At each wheel of a pod that can kneel, a turning vertical screw drives a bronze nut up and down, and this part passes the nut's force to the suspension spring below. The nut has a 28 mm body reaching 20 mm down, and a 48 mm flange on top with four M5 holes on a 38 mm circle. The spring is 54 mm across, of 6 mm wire, on the same axis. Two fixed 10 mm studs stand 39 mm to either side; their heads limit the upward travel, and rubber tubes round them the downward, 42 mm later. A stalled drive pushes with 2,900 N and tries to turn the nut with about 5.5 N m. A guard stands 32.5 mm from the axis toward the wheel and 52 mm at one end. It works in damp dust, four to a pod.

While the pod rides, the force passes almost straight through: the nut's flange presses on top and the spring stands just beneath it. If the drive stalls against the studs' heads, about 1,450 N on each side bends the plate to some 50 MPa, which is little. It is milled from 7075 flat bar, 14 mm thick, and anodised for the damp and for sliding on the studs.

The nut must not turn with its screw. Two 10.3 mm holes run on the studs, 78 mm apart, and hold the 5.5 N m with only about 70 N each. Those holes and the nut's 28 mm bore are cut in one set-up, because an error between them would bind the screw.

A recess 55 mm wide and 2 mm deep centres the spring, with a 3 mm rim round it. The outline tapers toward the studs and measures 100 x 61 mm, which clears the guard on both sides.

CAD program (build123d, mm):

```python
"""Spring perch. Carries the lead nut, and presses on the top of the spring.

The origin is on the ground under the wheel's steering axis, and +y points to the wheel.
The screw's axis stands at x = 134, y = -221, and the perch's top is at z = 176.
"""

import math
from collections import namedtuple
from build123d import *

LEAD_IN = 0.5  # chamfer on bores and spigots
MID = 14  # the screw is placed from here, in x
BASE_FACE = -246
LEG_LOW = 76
LEAD_X = MID + 120
LEAD_Y = BASE_FACE + 25
NUT_D = 28
NUT_PCD = 38
SPRING_D = 54
STUD_D, STUD_L, STUD_REACH, STUD_PLAY = 10, 100, 39, 0.3  # two shoulder screws (ISO 7379) guide the perch and end its rebound
PERCH_T = 14
PERCH_RECESS = 2
PERCH_TOP = LEG_LOW + STUD_L
PERCH_LOW = PERCH_TOP - PERCH_T
LOW = (Align.CENTER, Align.CENTER, Align.MIN)
Holes = namedtuple("Holes", "name kind d points way depth through", defaults=[True])
PITCH = {3: 0.5, 4: 0.7, 5: 0.8, 6: 1, 8: 1.25, 10: 1.5}
TAP_DRILL = {3: 2.5, 4: 3.3, 5: 4.2, 6: 5, 8: 6.8, 10: 8.5}
CLEAR = {3: 3.4, 4: 4.5, 5: 5.5, 6: 6.6, 8: 9, 10: 11}
COUNTERBORE = {5: (10, 5.5), 6: (11, 7), 8: (15, 9)}
DOWN = (0, 0, -1)
UP = (0, 0, 1)


def pilot_depth(holes):
    return holes.depth + 2 * PITCH[holes.d]


def drill_out(sets):
    """Cuts sets of holes from the part in hand."""
    for h in sets:
        with Locations([Plane(origin=p, z_dir=-Vector(h.way)).location for p in h.points]):
            if h.kind == "counterbore":
                CounterBoreHole(CLEAR[h.d] / 2, COUNTERBORE[h.d][0] / 2, COUNTERBORE[h.d][1], h.depth)
            elif h.kind == "countersink":
                CounterSinkHole(CLEAR[h.d] / 2, 1.12 * h.d, h.depth, counter_sink_angle=90)
            else:
                Hole(h.d / 2, h.depth)
            if h.kind == "tap" and not h.through:
                Hole(TAP_DRILL[h.d] / 2, pilot_depth(h))


def ring_of(pcd, count, start=45, x=0, y=0):
    return [(x + pcd / 2 * math.cos(a), y + pcd / 2 * math.sin(a)) for a in (math.radians(start + 360 * k / count) for k in range(count))]


def at_z(points, z):
    return [(x, y, z) for x, y in points]


def rounded_outline(points, r):
    with BuildSketch() as sketch:
        Polygon(*points, align=None)
        fillet(sketch.vertices(), r)
    face = sketch.sketch.face()
    return face if face.normal_at().Z > 0 else -face


NUT_SCREWS, STUDS = ring_of(NUT_PCD, 4, x=LEAD_X, y=LEAD_Y), ring_of(2 * STUD_REACH, 2, 0, LEAD_X, LEAD_Y)
SPRING_ROOM, STUD_END = SPRING_D + 1, STUD_REACH + 11
PERCH_HOLES = [Holes("lead nut", "tap", 5, at_z(NUT_SCREWS, PERCH_TOP), DOWN, PERCH_T),
               Holes("guide studs", "drill", STUD_D + STUD_PLAY, at_z(STUDS, PERCH_TOP), DOWN, PERCH_T)]


def perch_outline():
    half = [(STUD_END, 11), (20, SPRING_ROOM / 2 + 3), (-20, SPRING_ROOM / 2 + 3), (-STUD_END, 11)]
    return rounded_outline([(LEAD_X + side * x, LEAD_Y + side * y) for side in (1, -1) for x, y in half], 8)


outline = perch_outline()
with BuildPart() as piece:
    extrude(Pos(0, 0, PERCH_LOW) * outline, amount=PERCH_T, dir=UP)
    with Locations((LEAD_X, LEAD_Y, PERCH_TOP)):
        CounterSinkHole(NUT_D / 2, NUT_D / 2 + LEAD_IN, PERCH_T, counter_sink_angle=90)
    with Locations((LEAD_X, LEAD_Y, PERCH_LOW)):
        Cylinder(SPRING_ROOM / 2, PERCH_RECESS, align=LOW, mode=Mode.SUBTRACT)
    drill_out(PERCH_HOLES)

result = piece.part
```
